A machine's pedestal is locked by a round nut, and this lever is what the setter grips to turn it. It goes radially into an M10 hole in the nut. The hole starts at a flat 12.3 mm wide and is 10.5 mm deep; behind it, 15 mm from the flat, stands a fixed pin that mustn't be touched. To one side along the nut's axis, 7 mm from the hole's axis, the nut's round rim stands 1 mm proud of the flat. The nut sits inside a housing whose open side ends 39 mm out from the flat, so the hand needs its hold beyond that. Reckon with a pull of 300 N, square to the lever and to the nut's axis, 120 mm from the flat. Hands and air are oily, and 400 levers are needed a year.

The pull makes 36 N m at the nut, and the threaded end is the weak point. I turn the lever from C45 in one piece and chrome it against oil and wear.

The stud is 14 mm long, which leaves 1 mm to the pin. Its thread ends in a 7.6 mm neck, so that the thread doesn't hold the 13 mm shoulder off the flat. This matters: in bending alone the neck would see 36,000 / 43.1 = 835 MPa. Screwed home, the lever tips about the flat's edge, 6.2 mm from its axis. The neck then pulls with about 5.8 kN, or 128 MPa. The lever must therefore be tight before use.

The stem's first 1.5 mm is turned down to 13 mm, so that the shoulder seats. At the full 14 mm its 7 mm radius would leave no clearance to the nut's rim, and it could catch there. At 13 mm it clears the rim by 0.5 mm and is still wider than the flat.

The stem sees 167 MPa at the flat, where it is 13 mm thick. Above that it stays 14 mm thick up to 53 mm from the flat, past the housing. From there it swells to 23 mm, so that an oily hand doesn't slide off, and it ends bevelled at 164 mm.

CAD program (build123d, mm):

```python
"""Clamp lever."""

from build123d import *

# The shoulder is 13 wide for the first 1.5, to clear the nut's rim
lever_outline = [(0, -14), (4.2, -14), (5, -13.2), (5, -3.15), (3.8, -3.15), (3.8, 0), (6.5, 0), (6.5, 1.5), (7, 1.5), (7, 53),
                 (11.5, 148), (11.5, 158), (10, 162), (7, 164), (0, 164)]


def polygon(points, plane=Plane.XY, r=0):
    """A sketch of one outline, with rounded corners if r is given."""
    area = sum(a[0] * b[1] - b[0] * a[1] for a, b in zip(points, [*points[1:], points[0]]))
    with BuildSketch(plane, mode=Mode.PRIVATE) as outline:
        Polygon(*(points if area > 0 else points[::-1]), align=None)
        if r:
            fillet(outline.vertices(), r)
    return outline.sketch


def turned(outline, plane=Plane.XY, mode=Mode.ADD):
    """Revolves (radius, height) points about the plane's normal."""
    revolve(polygon(outline, Plane(plane.origin, plane.x_dir, -plane.y_dir)), Axis(plane.origin, plane.z_dir), mode=mode)


with BuildPart() as lever:
    turned(lever_outline)

result = lever.part
```
